An adjustable oil valve sits in a cross bore of an aluminium block. This part closes the bore, clamps the valve's ported plate and guides its spindle. Heights are from the plate's outer face.

- Block: 15 mm bore to 4 mm, M16 x 1 thread to 11.8 mm, 17 mm seal bore to the block's face at 15.5 mm.
- Oil from the plate's ports, all within 12.1 mm diameter, must reach a 3.5 mm passage in the side of the bore, centred 2 mm up, wherever the thread tightens.
- Spindle: M9 x 0.75, then a 6.95 mm shank with an O-ring at 15.5 mm and a sprung 2.5 mm ball at 19.5 mm; 0.75 mm travel each way. Its 10 mm collar, top at 6.75 mm in mid setting, stops opening at 7.5 mm.
- Four clicks a turn.
- A knob with an 11.4 mm bore comes down to 18.75 mm; its floor to 21.75 mm.
- Oil at 20 bar; tightening torque 10 Nm.
- 10,000 a year.

Brass C360 turns quickly and makes a good nut for a fine spindle thread, so the housing is turned from bar, milled and blackened.

Its nose presses on the plate with a rim 1 mm wide. Two crossed slots, 4 mm wide and 3 mm deep, open the rim in four places, and the 13.5 mm nose leaves a gap round it in the 15 mm bore. Oil therefore finds the side passage at any angle. The rim overlaps the outermost ports by 0.3 mm between slots, a small loss of flow.

Behind the M16 thread a groove with a 14.5 mm root takes a 14 x 1.5 O-ring, which enters the 17 mm bore without crossing a thread. Inside, a 10.4 mm cup ends at 7.5 mm as the collar's stop. The M9 thread follows, then a tapered lead into the 7 mm bore.

Four flutes in the outer 4 mm give the clicks and end short of the spindle's O-ring. A 12 mm hexagon, 3 mm high, takes the spanner, and the 11 mm neck above it fits inside the knob.

The model, in CadQuery:

```python
"""Valve housing; z runs outward, and the plate's outer face, from which heights are given, lies at z = 0.5 (HOUSING_Z)."""

from math import cos, radians, sin, tan
import cadquery as cq

LEAD = 0.5 / tan(radians(30))  # length of an O-ring's lead-in per mm of diameter
SPINDLE_BORE, CLICKS, FLUTE_D, FLUTE_R, FLUTE_L = 7, 4, 2, 3.2, 4
BLOCK_L = 32
VALVE_BORE = 15
PLATE_Z = -1.5
PLATE_T = 2
HOUSING_Z, HOUSING_NOSE_D, HOUSING_FLOOR, HOUSING_END, HOUSING_NECK_D = PLATE_Z + PLATE_T, 13.5, 8, 22, 11
HOUSING_AF, HOUSING_HEX_Z = 12, BLOCK_L / 2 + 3
SEAL_BORE = 17
HOUSING_GROOVE = (14.5, 12.5, 14.8)
HOUSING_THREAD = (16, 1, 6.5, HOUSING_GROOVE[1])
HOUSING = [(HOUSING_NOSE_D, HOUSING_Z), (HOUSING_NOSE_D, HOUSING_THREAD[2] - 1),
           (HOUSING_THREAD[0], HOUSING_THREAD[2] + 0.2), (HOUSING_THREAD[0], HOUSING_THREAD[3]),
           (HOUSING_GROOVE[0], HOUSING_GROOVE[1]), (HOUSING_GROOVE[0], HOUSING_GROOVE[2]),
           (SEAL_BORE - 0.1, HOUSING_GROOVE[2]), (SEAL_BORE - 0.1, BLOCK_L / 2)]
HOUSING_NECK = [(HOUSING_AF + 1.5, BLOCK_L / 2), (HOUSING_AF + 1.5, HOUSING_HEX_Z), (HOUSING_NECK_D, HOUSING_HEX_Z), (HOUSING_NECK_D, HOUSING_END)]
OIL_SLOT_W = 4
OIL_SLOT_H = 3
SPINDLE_COLLAR_D = 10
HOUSING_CUPS = [(11.5, HOUSING_Z + OIL_SLOT_H), (SPINDLE_COLLAR_D + 0.4, HOUSING_FLOOR)]  # diameter, floor
HOUSING_TAP = (9, 0.75, HOUSING_FLOOR, 13.4)
SPINDLE_LEAD_IN = [(SPINDLE_BORE + 1, HOUSING_TAP[3]), (SPINDLE_BORE, HOUSING_TAP[3] + LEAD)]

# the stepped bore, from the nose up
bore = []
z = HOUSING_Z
for d, floor in (*HOUSING_CUPS, (HOUSING_TAP[0], HOUSING_TAP[3])):
    bore += [(d, z), (d, floor)]
    z = floor
bore += [*SPINDLE_LEAD_IN, (SPINDLE_BORE, HOUSING_END)]

section = [(d / 2, z) for d, z in HOUSING + HOUSING_NECK + bore[::-1]]
housing = cq.Workplane("XZ").polyline(section).close().revolve(360, (0, 0, 0), (0, 1, 0))

# oil ways
nose = cq.Workplane("XY", origin=(0, 0, HOUSING_Z))
housing = (
    housing
    .cut(nose.box(VALVE_BORE, OIL_SLOT_W, 2 * OIL_SLOT_H))
    .cut(nose.box(OIL_SLOT_W, VALVE_BORE, 2 * OIL_SLOT_H))
)

flutes = (
    cq.Workplane("XY", origin=(0, 0, HOUSING_END - FLUTE_L))
    .polarArray(FLUTE_R, 0, 360, CLICKS)
    .circle(FLUTE_D / 2)
    .extrude(2 * FLUTE_L)
)
housing = housing.cut(flutes)

# spanner hexagon, with flats across X
corner_r = HOUSING_AF / 2 / cos(radians(30))
hexagon = [(corner_r * cos(radians(a)), corner_r * sin(radians(a))) for a in range(30, 390, 60)]
around_hexagon = (
    cq.Workplane("XY", origin=(0, 0, BLOCK_L / 2))
    .circle(HOUSING_AF)
    .polyline(hexagon)
    .close()
    .extrude(HOUSING_END)
)
housing = housing.cut(around_hexagon)

result = housing
```
